This link joins the first two joints of a robot arm. Datum: where their axes cross; joint 1 lies along x, joint 2 along y.

- Joint 1's output flange: 84 mm collar, bearing at x = −101, with a 76 mm spigot reaching 16 mm into the link. It has eight radial M3 threads, 4.9 mm beyond the bearing face.
- Joint 2's drive unit: 76 mm body, slid in along −y until its 84 mm collar bears at y = 16. Same threads, 4.9 mm inside. Body, board and wires reach y = −63.
- A 3 mm pin in each joint, 2.5 mm into the link, sets its angle: toward −y on joint 1, and 30 degrees from +x toward +z on joint 2. The nearest threads are 22.5 degrees to each side of it.
- The next link swings 130 degrees each way about y. Its near flank, at most 61 mm wide along the fold, is 47 mm from that axis at y = 19.5, and 76 mm at y = −36.
- Wires pass from joint to joint inside.
- Rubber bands cover the screws.
- Torque: 52 N m held, 107 N m peak.
- 100 a year, painted, in public view.

A hollow elbow has to hold one joint, stand on another and pass wires between them. Milled from solid it would be mostly chips, and 100 a year will not pay for a die. It is sand-cast in A356 round one core, with a basic wall of 3.6 mm.

Both mouths are then bored to 76 mm: 16.5 mm deep for the spigot and 58 mm for the drive unit. Each gets a notch for the setting pin and a seat 0.8 mm deep for its band. The first mouth has eight countersunk screw holes, the barrel seven, because the neck blocks the driver at the eighth.

The neck is waisted to about 56 × 50 mm, so the next link can fold against it. There the peak torque gives about 18 MPa. Only some 2 mm is left at full fold, to be checked on the first painted castings.

CAD program (CadQuery, mm):

```python
"""Shoulder link."""

import math
import cadquery as cq

X, Y, Z = cq.Vector(1, 0, 0), cq.Vector(0, 1, 0), cq.Vector(0, 0, 1)
CLEAR = {2: 2.4, 2.5: 2.9, 3: 3.4, 4: 4.5, 5: 5.5, 6: 6.6, 8: 9}
RIM_SINK = 2  # countersink for ISO 14581 heads, in thread diameters


class JointSize:
    """A joint cartridge. z runs along its axis toward the output, from the face of the link that houses it."""

    def __init__(self, outer, bore, band, collar, gear_length, motor_room, rim_screw, rim_screws, spigot, screws):
        self.outer = outer  # of the link
        self.bore = bore  # of the link
        self.band = band
        self.collar = collar
        self.gear_length = gear_length
        self.motor_room = motor_room
        self.rim_screw = rim_screw
        self.rim_screws = rim_screws  # under each band; at the joint's peak moment each takes under a third of the shear that it bears
        self.spigot = spigot  # of the output flange in the next link
        self.screws = screws

    z_gear = property(lambda j: j.collar - j.gear_length)
    z_web = property(lambda j: j.z_gear - MOTOR_WEB)
    z_cover = property(lambda j: j.z_web - j.motor_room)
    z_brake = property(lambda j: j.z_cover - COVER_T)
    seat = property(lambda j: j.outer - 2 * BAND_SEAT)
    rim_z = property(lambda j: j.band - RIM_SINK * j.rim_screw / 2 - SINK_ROOM)
    rim_pitch = property(lambda j: 360 / j.rim_screws)
    depth = property(lambda j: 4 - j.z_brake)


LARGE = JointSize(outer=84, bore=76, band=8.5, collar=3, gear_length=28, motor_room=22, rim_screw=3, rim_screws=8, spigot=16, screws=6)
BAND_SEAT = 0.8
MOTOR_WEB = 3
COVER_T = 4
SINK_ROOM, NECK_SHADOW = 0.6, 30  # from a countersink to the shoulder of the band's seat; the angle to each side of an elbow's neck where no driver reaches
CLOCK_ANGLE = 180
CLOCK_NOTCH = (3.1, 4.5)
CAST_WALL, CAST_STOCK, BLEND = 3.6, 2, (12, 26)  # blend in the throat and over the back


class Elbow:
    def __init__(self, size, face, mouth, back, edge, neck):
        self.size = size
        self.face = face
        self.mouth = mouth
        self.back = back
        self.edge = edge
        self.neck = neck


SHOULDER_LINK = Elbow(LARGE, 101, 16, 69, 12,
                      ((-104, -42, 42, 42), (-88, -42, 42, 42), (-76, -42, 39, 37), (-66, -44, 23, 29), (-57, -48, 8, 25), (-48, -53, -3, 28), (-32, -62, -6, 31), (-10, -66, -6, 32)))
BARREL_CROWN = 220


def sin(angle):
    return math.sin(math.radians(angle))


def cos(angle):
    return math.cos(math.radians(angle))


def tan(angle):
    return math.tan(math.radians(angle))


def polar(r, angle, z=0):
    return cq.Vector(r * cos(angle), r * sin(angle), z)


def spaced(count, start=0):
    return [start + 360 * k / count for k in range(count)]


def last_before(stations, s):
    """The index of the last station that is not beyond s."""
    return sum(station <= s for station in stations) - 1


def through(rows):
    """A function that gives the row at any first coordinate, on curves that pass through the given rows and never overshoot them."""
    stations = [r[0] for r in rows]
    rates = [[(v - u) / (b[0] - a[0]) for u, v in zip(a, b)] for a, b in zip(rows, rows[1:])]
    slopes = [rates[0], *([2 * p * q / (p + q) if p * q > 0 else 0 for p, q in zip(a, b)] for a, b in zip(rates, rates[1:])), rates[-1]]

    def row(s):
        k = min(max(last_before(stations, s), 0), len(rows) - 2)
        h = stations[k + 1] - stations[k]
        t = (s - stations[k]) / h
        return [(1 + 2 * t) * (1 - t) ** 2 * a + t * (1 - t) ** 2 * h * p + t * t * (3 - 2 * t) * b + t * t * (t - 1) * h * q for a, b, p, q in zip(rows[k], rows[k + 1], slopes[k], slopes[k + 1])]

    return row


def between(a, b, count):
    return [a + (b - a) * k / count for k in range(count + 1)]


def skinned(sections):
    """A solid, symmetric about z = 0, whose skin runs through the points of these half sections; its ends are flat."""
    upper = cq.Face.makeSplineApprox(sections, tol=0.12)
    faces = [upper, upper.mirror("XY")]
    for points in (sections[0], sections[-1]):
        middle = cq.Vertex.makeVertex(*points[len(points) // 2].toTuple())
        end = min(upper.Edges(), key=lambda e: e.distance(middle))
        faces.append(cq.Face.makeFromWires(cq.Wire.assembleEdges([end, end.mirror("XY")])))
    return cq.Solid.makeSolid(cq.Shell.makeShell(faces)).fix()


def roll_plane(x, way=1):
    return cq.Plane((x, 0, 0), (0, 1, 0), (way, 0, 0))


def pitch_plane(link):
    """The barrel's mouth, turned so that one of the output's screws lies in line with the neck."""
    turn = 180 / link.size.screws
    return cq.Plane((0, link.mouth, 0), (-cos(turn), 0, -sin(turn)), (0, 1, 0))


def rim_angles(j, barrel=False):
    """Where the radial screws under a band sit, clear of the tie screws; an elbow's barrel has none toward its neck."""
    neck = 180 / j.screws
    angles = spaced(j.rim_screws, CLOCK_ANGLE + j.rim_pitch / 2)
    return [a for a in angles if not barrel or abs((a - neck + 180) % 360 - 180) > NECK_SHADOW]


def mouth_holes(j, plane, barrel=False):
    """The countersunk screw holes under a band, with their drill points, as solids to cut."""
    r, sink, depth = CLEAR[j.rim_screw] / 2, RIM_SINK * j.rim_screw / 2, 5
    hole = (
        cq.Workplane("XY", origin=(j.seat / 2, 0, -j.rim_z))
        .polyline([(1, 0), (1, sink), (0, sink), (r - sink, r), (-depth, r), (-depth - r / tan(59), 0)])
        .close()
        .revolve(360, (0, 0), (-1, 0))
    )
    return [hole.rotate((0, 0, 0), (0, 0, 1), a).val().moved(cq.Location(plane)) for a in rim_angles(j, barrel)]


def notch(j, plane):
    """The notch in a mouth's edge, which sets the joint's zero and lines up its ring of screws."""
    wide, deep = CLOCK_NOTCH
    tool = (
        cq.Workplane("XY", origin=((j.bore + j.outer) / 4, 0, -deep))
        .box((j.outer - j.bore) / 2 + 2, wide, deep + 1, centered=(True, True, False))
        .rotate((0, 0, 0), (0, 0, 1), CLOCK_ANGLE)
    )
    return tool.val().moved(cq.Location(plane))


def mouth_bore(j, plane, depth):
    """Faces a link's open end, bores it for a cartridge or flange, and cuts the seat of its band."""
    r, far = j.bore / 2, j.outer / 2 + 2
    tool = (
        cq.Workplane("XZ")
        .polyline([(0, -depth), (r, -depth), (r, -0.5), (r + 0.5, 0), (j.seat / 2, 0), (j.seat / 2, -j.band), (far, -j.band), (far, 4), (0, 4)])
        .close()
        .revolve(360, (0, 0), (0, 1))
    )
    return tool.val().moved(cq.Location(plane))


def elbow_body(link, hollow=False):
    """Neck and barrel, blended, as one loft whose sections fan round the throat between them; hollow gives the room inside."""
    j, neck = link.size, through(link.neck)
    seat_wall = (j.outer - j.bore) / 2 + CAST_STOCK
    radius, back, edge = (j.outer / 2 - seat_wall, link.back - CAST_WALL, link.edge - 3) if hollow else (j.outer / 2, link.back, link.edge)
    wall = through([(link.neck[0][0], seat_wall), (link.neck[1][0], seat_wall), (link.neck[3][0], CAST_WALL), (0, CAST_WALL)])

    def oval(x, y, z):
        _, y0, y1, high = neck(min(x, link.neck[-1][0]))
        return math.hypot((2 * y - y0 - y1) / (y1 - y0), z / high, max(x - link.neck[-1][0], 0) / high) - 1

    def outside(x, y, z):
        level = oval(x, y, z)
        to_neck = level * 0.1 / max(math.hypot(oval(x + 0.1, y, z) - level, oval(x, y + 0.1, z) - level, oval(x, y, z + 0.1) - level), 1e-4) + hollow * wall(min(x, 0))[1]
        u, v = math.hypot(x, z) - radius + edge, (x * x + z * z) / (2 * BARREL_CROWN) - y - back + edge
        to_barrel = math.hypot(max(u, 0), max(v, 0)) + min(max(u, v), 0) - edge
        blend = BLEND[0] + (BLEND[1] - BLEND[0]) * sin(90 * min(max(-y / (0.7 * link.back), 0), 1)) ** 2
        return min(to_neck, to_barrel) - max(blend - abs(to_neck - to_barrel), 0) ** 3 / (6 * blend**2)

    def skin(start, way):
        reach, ray = 0, list(zip(start.toTuple(), way.toTuple()))
        for step in (4, 1, 0.25, 0.05, 0.01, 0.002):
            while outside(*(p + w * (reach + step) for p, w in ray)) < 0:
                reach += step
        return start + way * reach

    def section(centre, across):
        fine = [skin(centre, across * cos(t) + Z * round(sin(t), 9)) for t in between(0, 180, 60)]
        run = [0]
        for a, b in zip(fine, fine[1:]):
            run.append(run[-1] + (b - a).Length)
        spots = [(last_before(run, s), s) for s in between(0, run[-1], 24)[1:-1]]
        turns = [3 * (i + (s - run[i]) / (run[i + 1] - run[i])) for i, s in spots]
        return [fine[0], *(skin(centre, across * cos(t) + Z * sin(t)) for t in turns), fine[-1]]

    throat = cq.Vector(-j.outer / 2 - 5, link.mouth - 6, 0)
    straight = [(cq.Vector(x, sum(neck(x)[1:3]) / 2, 0), Y * -1) for x in between(-link.face - CAST_STOCK, throat.x, 12)[:-1]]
    fan = [(throat + polar(j.outer / 2 + 2, -a), polar(1, -a)) for a in between(90, 0, 24)]
    mouth = [(cq.Vector(0, y, 0), X) for y in between(throat.y, link.mouth + CAST_STOCK, 2)[1:]]
    return skinned([section(*s) for s in straight + fan + mouth])


def elbow_mouths(link):
    """Plane and bore depth of the end that sits on the flange, and of the barrel."""
    return (roll_plane(-link.face, -1), link.size.spigot + 0.5), (pitch_plane(link), link.size.depth)


def elbow_holes(link):
    return mouth_holes(link.size, roll_plane(-link.face, -1)) + mouth_holes(link.size, pitch_plane(link), barrel=True)


link = SHOULDER_LINK

part = cq.Workplane(obj=elbow_body(link))
for plane, depth in elbow_mouths(link):
    part = part.cut(mouth_bore(link.size, plane, depth)).cut(notch(link.size, plane))
part = part.cut(cq.Workplane(obj=elbow_body(link, True)))
for hole in elbow_holes(link):
    part = part.cut(cq.Workplane(obj=hole))

result = part
```
